- Turning half of a camera gimbal's motor: carries the magnet ring and drives the next arm. Three per robot, 300 a year.
- Datum: the motor's back, z = 0; output at z = 40.
- Two bearings 12 × 24 × 6, at z = 13 to 19 and 27.5 to 33.5, with a spacer between their inner rings. The inner rings must be clamped without play; between z = 10 and 13 there is room for this inside Ø24.
- The fixed part ends at z = 33.5.
- Magnet ring: Ø48 outside, bore 45, ends at z = 36; bonded.
- Sensor magnet: bore 10, z = 7.3 to 9.8.
- A slip ring, Ø7.9 × 20, sits inside from z = 7.3; its leads leave through the output end.
- Driven arm: four M3 screws on Ø28 at 45°, and a seat for a centring pilot. In the tilt arm this is a Ø14 bore right through; in the pan and roll arms it is a slot 14.1 mm wide and 2 mm deep, along which the arm slides for balance.
- Front bearing load: 440 N, 900 N in an emergency stop.

Shaft and output flange are one piece, so there is no joint between them to work loose. I turn it from bar, with shaft, thread and rotor seat in one chucking, so the magnet ring runs true to the bearings.

The slip ring needs an 8 mm bore, which leaves a 2 mm wall under the rear bearing and less under the thread. I therefore choose 7075-T6, with more strength than 6061 for a thin threaded shaft.

An M12 × 0.75 thread behind the rear bearing takes a thin locknut. It clamps both inner rings and their spacer against a Ø14.8 shoulder, which touches the inner ring only. The flange begins at z = 34, half a millimetre clear of the fixed part.

The flange is 6 mm thick, enough for M3 threads right through. Past the slip ring the bore narrows to 4.5 mm and flares at the output, so the leads bend over no sharp edge.

The model, in CadQuery:

```python
"""Gimbal hub."""

import cadquery as cq

SLIP = 0.04
CLOSE = 0.01
LEAD = 0.4


def chamfered(profile):
    """A turned profile of (diameter, z) or (diameter, z, chamfer) as plain (radius, z) corners."""
    corners, out = [cq.Vector(p[0] / 2, p[1]) for p in profile], []
    for k, (p, here) in enumerate(zip(profile, corners)):
        sides = (corners[k - 1], corners[(k + 1) % len(corners)]) if len(p) > 2 else ()
        out += [here + (side - here).normalized() * p[2] for side in sides] or [here]
    return [(p.x, p.y) for p in out]


GIMBAL_BEARING = (12, 24, 6)
GM_D = 48
GM_LENGTH = 40
GM_BOSS = (27, 33.5)
GM_HUB_SCREWS = (28, 4, 45)  # pitch circle, count, start angle
GM_BEARING_Z = (13, 27.5)  # 4 kg on the roll motor loads the front one with 440 N, and with 900 when the arm's brakes fall in; it bears 1460
GM_HUB_Z = 34
GM_STEP = (45, 36)
GM_PILOT, GM_BORE, GM_SHAFT_END = (14, 1.5), 4.5, 7.3
GM_THREAD = (12, 0.75)
GM_SHOULDERS, GM_FLARE = (14.8, 21), 10.5  # each touches one ring of a bearing
GM_MAGNET = (18, 10, 2.5)
SLIP_RING, SLIP_RING_SEAT = (7.9, 20, 4), 8  # a capsule in each hub: diameter, length, stem
GM_THREAD_Z, SLIP_RING_END = (GM_SHAFT_END + GM_MAGNET[2], GM_BEARING_Z[0] + 1), GM_SHAFT_END + SLIP_RING[1]
gimbal_hub_profile = [
    (GM_BORE, SLIP_RING_END),
    (SLIP_RING_SEAT, SLIP_RING_END),
    (SLIP_RING_SEAT, GM_SHAFT_END, 0.2),
    (GM_MAGNET[1] - SLIP, GM_SHAFT_END, 0.2),
    (GM_MAGNET[1] - SLIP, GM_THREAD_Z[0]),
    (GM_THREAD[0] - CLOSE, GM_THREAD_Z[0], 0.5),
    (GIMBAL_BEARING[0] - CLOSE, GM_BOSS[1]),
    (GM_SHOULDERS[0], GM_BOSS[1]),
    (GM_SHOULDERS[0], GM_HUB_Z),
    (GM_STEP[0] - SLIP, GM_HUB_Z, LEAD),
    (GM_STEP[0] - SLIP, GM_STEP[1]),
    (GM_D, GM_STEP[1]),
    (GM_D, GM_LENGTH, 0.8),
    (GM_PILOT[0] - SLIP, GM_LENGTH),
    (GM_PILOT[0] - SLIP, GM_LENGTH + GM_PILOT[1], LEAD),
    (GM_FLARE, GM_LENGTH + GM_PILOT[1]),
    (GM_BORE, GM_LENGTH + GM_PILOT[1] - (GM_FLARE - GM_BORE) / 2),
]

pcd, count, start = GM_HUB_SCREWS
result = (
    cq.Workplane("XZ")
    .polyline(chamfered(gimbal_hub_profile))
    .close()
    .revolve(360, (0, 0, 0), (0, 1, 0))
    .copyWorkplane(cq.Workplane("XY", origin=(0, 0, GM_LENGTH)))
    .polarArray(pcd / 2, start, 360, count)
    .hole(3, GM_LENGTH - GM_HUB_Z)
)
```
